Design the sealed can body of an electrolytic capacitor. It holds a soaked roll, 54 mm across and 75 mm long with an 8 mm core, which must stay centred and pass its heat to the floor. A 61 mm cover closes the top, its underside 86 mm above the inside floor and its lower edge chamfered at 45°. A rubber ring, 61.2 mm outside, 55 mm inside and 2.5 mm thick, lies on the cover's ledge 3.1 mm above that underside and must be squeezed by about a quarter. Outside, the body may be at most 63.5 mm across and 100 mm high. A vent relieves the pressure at about 0.9 MPa, and until then nothing may yield. The yearly need is 18,000.

A seamless cup cannot leak at a joint, so I impact-extrude it from 3003 aluminium and iron the wall, which also hardens it.

Pressure sets the floor. As a simply supported plate at 0.9 MPa, 3 mm gives 1.24 x 0.9 x 30.75² / 9 = 117 MPa, below about 145 MPa yield; 2 mm would give 264 MPa. The wall needs far less: 1 mm carries 0.9 x 30.75 / 1 = 28 MPa. A pin on the floor, 15 mm long and tapering from 8 to 6 mm, centres the roll.

The top is formed after filling. A bead about 1.3 mm deep gives the cover's chamfer a 45° seat. The rim is then rolled under to a total height of 98 mm. Its round back, not its cut edge, presses 0.6 mm into the rubber. The curl holds the cover against the pressure, and needs a burst test.

The part in CadQuery (millimetres):

```python
"""Case. Its origin is the middle of the floor's outside, with the top up; the inside floor is at z = 3."""

import math

import cadquery as cq

CAN_D, CASE_H, BEAD_DROP = 64.3, 98, 10
SLEEVE_T = 0.4
WALL, FLOOR, FLOOR_R = 1, 3, 2  # the floor stays elastic until the vent has burst
FLOOR_PIN_L, FLOOR_PIN_TIP = 15, 6
BEAD, BEAD_R, CURL_R, CURL_TUCK = 2, 1.6, 1, 0.7  # the curl is rolled under: its round back bears on the seal
CASE_R = CAN_D / 2 - SLEEVE_T
ROOM_R = CASE_R - WALL
CORE_D = 8

rim = CASE_H - WALL - CURL_R


def beaded(r, low, depth, bend_r, tip_r):
    """A round body from low to the rim, with a 45 degree groove and a rounded bottom edge."""
    z = CASE_H - BEAD_DROP
    a = bend_r * math.tan(math.radians(22.5))
    b = a / math.sqrt(2)
    c = tip_r / math.sqrt(2)
    return (
        cq.Workplane("XZ")
        .moveTo(0, low)
        .lineTo(r, low)
        .lineTo(r, z - depth - a)
        .tangentArcPoint((r - b, z - depth + b), relative=False)
        .lineTo(r - depth + c, z - c)
        .tangentArcPoint((r - depth + c, z + c), relative=False)
        .lineTo(r - b, z + depth - b)
        .tangentArcPoint((r, z + depth + a), relative=False)
        .lineTo(r, rim)
        .lineTo(0, rim)
        .close()
        .revolve(360, (0, 0, 0), (0, 1, 0))
        .faces("<Z")
        .edges()
        .fillet(FLOOR_R)
    )


# impact-extruded: a thick floor with a pin that centres the winding, and a work-hardened wall
outer_depth = BEAD - WALL * (math.sqrt(2) - 1)  # keeps the wall even through the bead
body = beaded(CASE_R, 0, outer_depth, BEAD_R + WALL, BEAD_R - WALL)
room = beaded(ROOM_R, FLOOR, BEAD, BEAD_R, BEAD_R)
pin = cq.Workplane(
    obj=cq.Solid.makeCone(CORE_D / 2, FLOOR_PIN_TIP / 2, FLOOR_PIN_L, pnt=cq.Vector(0, 0, FLOOR))
)

curl_x, curl_out = ROOM_R - CURL_R, CURL_R + WALL
tuck_x = curl_x + CURL_TUCK
curl = (
    cq.Workplane("XZ")
    .moveTo(curl_x + curl_out, rim)
    .threePointArc((curl_x - curl_out, rim), (tuck_x, rim - math.sqrt(curl_out**2 - CURL_TUCK**2)))
    .lineTo(tuck_x, rim - math.sqrt(CURL_R**2 - CURL_TUCK**2))
    .threePointArc((curl_x - CURL_R, rim), (curl_x + CURL_R, rim))
    .close()
    .revolve(360, (0, 0, 0), (0, 1, 0))
)

result = body.cut(room).union(pin).union(curl)
```
